Glue flow starts and stops on this part, many times a minute. Heights are measured from the lower end of the Luer adapter's sleeve, 9 below the nozzle's own lower end, along the axis, with the valve shut.

At the bottom is a replaceable plastic seat with a 60 degree cone, 2.6 wide at height 17 and narrowing to 1.4. On the way up the needle passes an O-ring 3 × 1.5 at 60 to 62, a brass guide with a 3.00 bore from 62 to 89, and a second O-ring at 89 to 91. From 94 it is in an air cylinder. There a piston, underside at 103, has an M2.5 thread 5.3 deep and spanner flats.

The stroke is 0.5. Air at up to 0.8 MPa lifts with 85 N; air and spring together close with 113 N. It must outlast several seats and seals, in glue that may hold fillers. It has to come apart for cleaning without marking the sliding surface. 300 a year.

Seals and filled glue wear a soft stem, so this is 420 stainless, turned, hardened to 50 HRC, then ground on stem and cone. The seat is the cheap part and should wear first.

The stem is 2.97, which leaves 0.03 in the guide. The cone has the seat's 60 degrees and ends in a 0.8 flat just below the throat. Closing with 113 N on the seat's 3.8 mm² cone presses it with 30 MPa, which acetal, for one, can bear.

The top ends in an M2.5 stud 4.5 long, with a 1.9 relief at its foot so that the piston seats on the shoulder. Lifting with 85 N through that 2.8 mm² neck gives 30 MPa.

Pliers would score the ground stem, and a scored stem leaks. So a 1.2 cross hole at height 100 takes a pin that holds the needle while the piston is unscrewed. It lies in the air cylinder, 9 above the upper seal, and never reaches a seal in use.

The part in CadQuery (millimetres):

```python
"""Needle."""

import math
import cadquery as cq

SEAT_Z = (14, 17)
SEAT_BORE = 1.4
SEAT_MOUTH = 2.6
NEEDLE_D = 2.97
NEEDLE_TIP = 0.8
NEEDLE_THREAD = 4.5
NEEDLE_EYE = (1.2, 100)
PISTON_Z = 103


def turned(points):
    """Revolves corners (diameter, z) about z."""
    return (
        cq.Workplane("XZ")
        .polyline([(d / 2, z) for d, z in points])
        .close()
        .revolve(360, (0, 0, 0), (0, 1, 0))
    )


NEEDLE_SLOPE = math.tan(math.radians(30))
SEAT_THROAT = SEAT_Z[1] - (SEAT_MOUTH - SEAT_BORE) / 2 / NEEDLE_SLOPE
NEEDLE_Z = SEAT_THROAT - (SEAT_BORE - NEEDLE_TIP) / 2 / NEEDLE_SLOPE
NEEDLE_CONE = NEEDLE_Z + (NEEDLE_D - NEEDLE_TIP) / 2 / NEEDLE_SLOPE


def make_needle():
    top = PISTON_Z + NEEDLE_THREAD
    needle = turned([
        (0, NEEDLE_Z),
        (NEEDLE_TIP, NEEDLE_Z),
        (NEEDLE_D, NEEDLE_CONE),
        (NEEDLE_D, PISTON_Z),
        (1.9, PISTON_Z),
        (1.9, PISTON_Z + 1),
        (2.5, PISTON_Z + 1),
        (2.5, top - 0.3),
        (1.9, top),
        (0, top),
    ])
    eye = (
        cq.Workplane("YZ", origin=(0, 0, NEEDLE_EYE[1]))
        .circle(NEEDLE_EYE[0] / 2)
        .extrude(NEEDLE_D, both=True)
    )
    return needle.cut(eye)


result = make_needle()
```
